Two booms carry an unmanned aircraft's tail, so 24 are needed a year, light and without costly tooling. Measured from its front end, each is 1,816 mm long and fits over a front plug that tapers from 97.4 to 96.0 mm in 60 mm, and over a rear plug of 55.4 mm; the tail is held by screws through 14 mm bushes that cross the boom at 1,506 and 1,636 mm, and an 18 mm cable plug must pass through one wall at 1,589 mm. The tail loads it with up to 350 N up or down, 1,556 mm from the front.

Bending grows from nothing at the tail to 350 x 1.556 = 545 N·m at the front. The plugs ask for the same taper, so the boom is a plain cone from 100 to 58 mm.

I roll it from laser-cut 1 mm sheet and weld one seam. A wound carbon tube would be lighter but needs a mandrel and an oven. At the front the section modulus is about 7.6 cm³, which gives 71 MPa. 5052-H32 yields near 190 MPa, and even where welding has softened it about 90 remains.  The cone weighs about 1.2 kg.

The bush holes are 14.2 mm and go through both walls, so each bush is welded at both ends. A 24 mm hole in one wall passes the cable plug; it lies behind the tail's load, where bending is low.

CAD program (build123d, mm):

```python
"""Boom."""

from build123d import *

BOOM_X = 1904
BOOM_END_X = 3720
BOOM_D, BOOM_END_D, BOOM_WALL = 100, 58, 1
BOOM_LENGTH = BOOM_END_X - BOOM_X
TAIL_BOLTS = (3410, 3540)
TAIL_PLUG_X = 3493
TAIL_PLUG_WAY = 24
BOOM_BUSH = (14, 9, 0.5)
CUT = Mode.SUBTRACT


def outline(points):
    with BuildSketch(mode=Mode.PRIVATE) as sketch:
        Polygon(*points, align=None)
    return sketch.sketch


def half_section(points):
    """A turned piece's outline, as (diameter, z) pairs."""
    return Plane.XZ * outline([(d / 2, z) for d, z in points])


def rod(start, way, d, length):
    return Solid.make_cylinder(d / 2, length, Plane(origin=start, z_dir=way))


def boom_bore(z):
    return BOOM_D + (BOOM_END_D - BOOM_D) * z / BOOM_LENGTH - 2 * BOOM_WALL


with BuildPart() as boom:
    revolve(half_section([(BOOM_D, 0), (BOOM_END_D, BOOM_LENGTH), (boom_bore(BOOM_LENGTH), BOOM_LENGTH), (boom_bore(0), 0)]), Axis.Z)
    for x in TAIL_BOLTS:
        add(rod((-60, 0, x - BOOM_X), (1, 0, 0), BOOM_BUSH[0] + 0.2, 120), mode=CUT)
    add(rod((0, 0, TAIL_PLUG_X - BOOM_X), (1, 0, 0), TAIL_PLUG_WAY, 60), mode=CUT)

result = boom.part
```
